An upright shaft swings the lower door of a delivery robot. A motor holds its top end; please design what holds the bottom. Two go in each robot, so 6,000 a year.

Datum is the shaft's axis, at the level where the bush's flange will rest. The shaft ends in a 6 mm journal, which runs in a bought plastic bush of 8 mm outside diameter and 4 mm length. An aluminium upright offers a flat face 54 mm behind the axis, with M4 threads 18 and 32 mm below datum, on the axis's own line. The screws are M4 x 20.

Sheet parts above add up to several tenths of a millimetre, yet the shaft should have only about 0.1 mm of end play. A liner stands 9 mm to the inner side. Allow for 50 N sideways on the journal, from someone pulling at an open door.

The job is a shelf 54 mm out from a wall, which is an angle. I saw 14 mm slices from an extruded 6063-T6 angle with legs of 65 and 40 mm, 8 mm thick. The width keeps 2 mm clear of the liner.

The long leg reaches 11 mm past the axis, and its 8 mm hole is reamed for the bush. The short leg hangs down the upright and takes the two screws.

Their holes are 5 mm for M4. That half millimetre each way is the adjustment: the fitter lifts the bearer until the shaft has its 0.1 mm of end play, then tightens. Close holes would pass every error in the sheet parts on to the shaft.

Pulled sideways with 50 N, the leg bends with 50 x 54 = 2,700 N mm. A section 8 mm thick and 14 mm wide takes that at 10 MPa. The screws go 12 mm into the upright.

CAD program (build123d, mm):

```python
"""Lower shaft bearer, drawn upside down: z runs downward from the face that the bush's flange rests on."""

from build123d import *

UPRIGHT_X = 204
UPRIGHT_Y = (63, -110)
UPRIGHT = (12, 30)
SHAFT_AT = (UPRIGHT_X, 98)
LOWER_AHEAD = 34  # the lower linkage stands further forward
PIN_D = 6
BEARER_SCREWS = (18, 32)
BEARER, BEARER_FOOT, BEARER_HOLE = (14, 40, 8), (65, 30), 5  # sawn from angle; the wide holes set the shaft's end play


def across(y):
    """The upright plane at y, drawn in x and z; its normal points aft."""
    return Plane.XZ.offset(-y)


def outline(points):
    """A polygon; a third number at a point rounds that corner."""
    area = sum(a[0] * b[1] - b[0] * a[1] for a, b in zip(points, [*points[1:], points[0]]))
    with BuildSketch() as sketch:
        Polygon(*[p[:2] for p in points[:: 1 if area > 0 else -1]], align=None)
        for u, v, radius in (p for p in points if len(p) == 3):
            fillet(sketch.vertices().sort_by_distance((u, v, 0))[0], radius)
    return sketch.sketch


def holes(*patterns):
    """Round holes, as (diameter, centres)."""
    with BuildSketch() as sketch:
        for d, centres in patterns:
            with Locations(*centres):
                Circle(d / 2)
    return sketch.sketch


BEARER_REACH = [SHAFT_AT[1] + ahead - UPRIGHT_Y[0] - UPRIGHT[1] / 2 for ahead in (LOWER_AHEAD, 0)]
upper = False

(width, height, wall), foot, heel = BEARER, BEARER_FOOT[upper], -BEARER_REACH[upper]
with BuildPart() as bearer:
    with BuildSketch(Plane.YZ), Locations((heel, 0)):
        add(outline([(0, 0), (foot, 0), (foot, wall), (wall, wall), (wall, height), (0, height)]))
    extrude(amount=width / 2, both=True)
    extrude(holes((PIN_D + 2, [(0, 0)])), wall, mode=Mode.SUBTRACT)
    with BuildSketch(across(heel)):
        add(holes((BEARER_HOLE, [(0, z) for z in BEARER_SCREWS])))
    extrude(amount=-wall, mode=Mode.SUBTRACT)

result = bearer.part
```
